- The housing of a size 100 pressure gauge, 100 mm outside. Depths are measured from the front face of its glass ring.
- Glass ring: 100.2 mm inside, 17 mm deep, with four inward cams at 90°, each 23 mm long and 3.2 mm wide, sloped 4° and centred at depth 9.7. They reach in to 97.6 mm diameter. The ring twists on, must stop positively, and pulls forward on the case with about 450 N.
- Partition: a 94.9 × 1.2 mm disc, front face at depth 12, inserted from the front.
- Connection: 22 mm square, axis at depth 33.3, leaving at the bottom. It is swung in from the rear with the tube attached. A collar, 48 mm across and 30 mm along the depth, centred on the connection, is then welded all round to it and to the outside of the housing.
- Rear cover: needs a 98 mm bore and a rim at depth 56. Its O-ring is 99 mm across when free. Its 97.2 mm front bead rests at depth 44.6 and must be held lightly, yet let go in a burst at about 0.5 bar.
- A 5 mm fill hole at the top, depth 33.3.
- Outdoors, hosed down; 40,000 a year.

Pressure hardly loads this shell: 0.05 × 49.5 / 1 gives 2.5 MPa in a burst. Its real work is to locate five neighbours, so 1 mm sheet in 304 is formed wherever one of them needs a face.

A strip is rolled and seam-welded, then necked to 97 mm at the front to go under the ring. Behind the neck an inward bead with a square flank seats the partition at depth 13.2. Four slanted ramps are embossed outward for the cams, each carrying about 112 N. Their ends curl round the cams and stop the twist.

Four dimples, 0.7 mm deep at depth 46.5, sit just behind the cover's bead and catch it by 0.3 mm. The rear mouth opens to 99.4 mm, so the free O-ring enters without being cut.

The bottom opening is 22.2 mm wide but 25 mm long. Its sides and front edge locate the connection, and the rest is room to swing it in. That leaves a gap of about 3 mm behind the connection, which the welded collar closes: it reaches to depth 48.3, 1 mm past the opening's rear edge.

The model, in build123d:

```python
"""Case. Z is the depth behind the front face of the glass ring, and the gauge's top is toward +Y."""

from build123d import *

CASE_R, CASE_T, CASE_FRONT_Z, CASE_REAR_Z = 50, 1, 2, 56  # the seam at the bottom is welded and planished flush, and not drawn
NECK_R, LEDGE_R, LEDGE_CORNER_R, LEDGE_EDGE_R, SHOULDER_Z = 48.5, 45, 0.15, 0.5, 17.3  # under the ring
LEAD_IN, LEAD_IN_L = 0.7, 2  # opens wider than the free O-ring
DIMPLES, DIMPLE_R, DIMPLE_DEPTH, DIMPLE_Z, DIMPLE_ANGLE = 4, 1.1, 0.7, 46.5, 30
SOCKET_HOLE, SOCKET_PLAY = (25, 22.2), 0.1  # its sides and front edge locate the socket; the rest is room to swing it in
FILL_D = 5
RING_T = 0.5
CAMS = 4
CAM_L = 22
CAM_W = 2.2
CAM_SLOPE = 4
CAM_Z = 9.7
CAM_ANGLE = 63
RAMP_L, RAMP_W, RAMP_R, CREST_R = 26, 1.6, 49.8, 0.5
RAMP_OFFSET = CAM_W / 2 + RING_T + RAMP_W / 2 + CASE_T
WALL_T = 1.2
WALL_Z = 12
WALL_GAP = 0.05
WALL_R = NECK_R - CASE_T - WALL_GAP
SOCKET_Z = 33.3
FLATS = 22
BAR_EDGE_R = 0.5
SOCKET_HOLE_Z = SOCKET_Z + (SOCKET_HOLE[0] - FLATS - SOCKET_PLAY) / 2


def bayonet_beads(plan, root_r, crest_r):
    """Slanted beads round a cylinder, each from root_r to a rounded crest at crest_r; the plan's origin is a cam's middle."""
    with BuildPart() as bead:
        with BuildSketch(Plane.YZ):
            add(plan, rotation=CAM_SLOPE)
        extrude(amount=2 * CASE_R)
        Cylinder(max(root_r, crest_r), RAMP_L, rotation=(0, 0, 180), mode=Mode.INTERSECT)
        Cylinder(min(root_r, crest_r), RAMP_L, rotation=(0, 0, 180), mode=Mode.SUBTRACT)
        fillet(bead.faces().sort_by_distance((crest_r, 0, 0))[0].edges(), CREST_R)
    return [Pos(0, 0, CAM_Z) * Rot(0, 0, CAM_ANGLE + 360 * k / CAMS) * bead.part for k in range(CAMS)]


def ramp_plan(grow):
    """A ramp lies in front of its cam and curls round the cam's end, which stops the twist."""
    end = (CAM_L - CAM_W) / 2
    with BuildSketch() as plan:
        with BuildLine(mode=Mode.PRIVATE) as track:
            Line(((RAMP_W - RAMP_L) / 2, -RAMP_OFFSET), (end, -RAMP_OFFSET))
            CenterArc((end, 0), RAMP_OFFSET, -90, 80)
        SlotArc(track.wire(), RAMP_W + 2 * grow)
    return plan.sketch


bore_r, half = CASE_R - CASE_T, CASE_T / 2
ledge_z = WALL_Z + WALL_T + half
with BuildPart() as dimple:
    Sphere(DIMPLE_R + CASE_T, rotation=(0, 90, 0))
    split(bisect_by=Plane.YZ.offset(DIMPLE_DEPTH - DIMPLE_R - half), keep=Keep.BOTTOM)
with BuildPart() as case:
    # Neck, the bead whose square flank seats the baffle wall, barrel, and the O-ring's lead-in
    with BuildSketch(Plane.YZ.rotated((0, 0, 180))):
        with BuildLine():
            FilletPolyline((NECK_R - half, CASE_FRONT_Z), (NECK_R - half, ledge_z), (LEDGE_R + half, ledge_z),
                           (LEDGE_R + half, ledge_z + 2 * CASE_T), (CASE_R - half, SHOULDER_Z), (CASE_R - half, CASE_REAR_Z),
                           radius=[r + half for r in (LEDGE_CORNER_R, LEDGE_EDGE_R, LEDGE_EDGE_R, LEDGE_EDGE_R)])
        trace(line_width=CASE_T)
        Polygon((bore_r, CASE_REAR_Z - LEAD_IN_L), (bore_r + LEAD_IN, CASE_REAR_Z), (bore_r, CASE_REAR_Z), align=None, mode=Mode.SUBTRACT)
    revolve()
    # Ramps, in front of the ring's cams
    add(bayonet_beads(ramp_plan(CASE_T), NECK_R - half, RAMP_R))
    add(bayonet_beads(ramp_plan(0), WALL_R - CASE_T, RAMP_R - CASE_T), mode=Mode.SUBTRACT)
    # Detents for the back's front bead
    with Locations((0, 0, DIMPLE_Z)), PolarLocations(CASE_R + DIMPLE_R - DIMPLE_DEPTH, DIMPLES, DIMPLE_ANGLE):
        add(dimple.part)
        Sphere(DIMPLE_R, rotation=(0, 90, 0), mode=Mode.SUBTRACT)
    with BuildSketch(Plane.ZX), Locations((SOCKET_Z, 0)):
        Circle(FILL_D / 2)
    extrude(amount=CASE_R, mode=Mode.SUBTRACT)
    with BuildSketch(Plane.ZX), Locations((SOCKET_HOLE_Z, 0)):
        RectangleRounded(*SOCKET_HOLE, BAR_EDGE_R)
    extrude(amount=-CASE_R, mode=Mode.SUBTRACT)

result = case.part
```
